Three push keys operate a steriliser's control panel, and all three are the same part. Each passes a finger's press through the fascia to a small switch. Depths count inwards from the fascia's outer face, at the key's centre.

- Fascia: 3 mm thick, with an oval hole of 14.8 × 8.8 mm; a 0.3 mm film lies on its outer face. It bulges outwards from top to bottom with a radius of 350 mm, and its crest is 10 mm above the key's centre.
- Switch stem: round, 3.5 mm, its tip at a depth of 1.4 mm. The key must hold on it without glue. The switch's body begins at 7.4 mm.
- Travel 0.25 mm; force up to 4 N.
- A gloved finger must feel the key above the film, and the key must not come out through the hole.
- Wiped with ethanol; flame-retardant.
- 6,000 a year.

The key is an oval button of 14 × 8 mm, with 0.4 mm of play all round in its hole, so it can't bind. It is 6 mm high and stands about 0.8 mm above the film, enough to find by touch.

A flange at its foot, 1.2 mm thick, reaches 0.8 mm beyond the hole on every side. The key therefore can't be pulled out at the front. About 0.5 mm stays free between flange and fascia at the lower edge, where the bulge brings them closest, so the flange doesn't preload the switch.

A socket of 3.4 mm grips the 3.5 mm stem. It is 3.5 mm deep and bottoms on the stem's tip, so the press goes straight down and not through the friction of the fit.

I mould it in flame-retardant ABS, but the socket as drawn is too tight for it: the fit stretches its wall by up to 0.1 / 3.4 = 2.9%, while ABS bears about 1% for long, and less where ethanol seeps in round the key, so the socket can crack and let go. Before the key is made, the socket must be opened to 3.8 mm and given three pointed ribs along its depth, 0.2 mm high, which leave 3.4 mm between their crests; these crush on the stem and hardly stretch the wall. Beside the socket, two blind holes of 2.4 mm take out the thick plastic, which would otherwise sink and show on the face. The sides taper slightly towards the front, for release.

The model, in FreeCAD:

```python
"""Key. The origin is the middle of its foot, 4.9 mm deep behind the fascia's outer face; z points out to the front."""

import FreeCAD as App
import Part
from FreeCAD import Vector

KEY = (14, 8)
Z = Vector(0, 0, 1)


def ellipse(rx, ry, z):
    return Part.Wire(Part.Ellipse(Vector(0, 0, z), rx, ry).toShape())


def holes(d, depth, way, places):
    return [Part.makeCylinder(d / 2, depth, Vector(*p), way) for p in places]


KEY_H, KEY_SOCKET = 6, 3.5

flange = Part.Face(ellipse(KEY[0] / 2 + 1.2, KEY[1] / 2 + 1.2, 0)).extrude(Z * 1.2)
sections = [
    ellipse(KEY[0] / 2 - less, KEY[1] / 2 - less, z)
    for z, less in ((1.2, 0), (KEY_H, 0.15))
]
key = flange.fuse(Part.makeLoft(sections, True)).removeSplitter()

sockets = holes(3.4, KEY_SOCKET, Z, [(0, 0, 0)])  # grips the switch's stem
sockets += holes(2.4, KEY_SOCKET, Z, [(s * 4.2, 0, 0) for s in (-1, 1)])
key = key.cut(sockets)

result = key
Part.show(result)
```
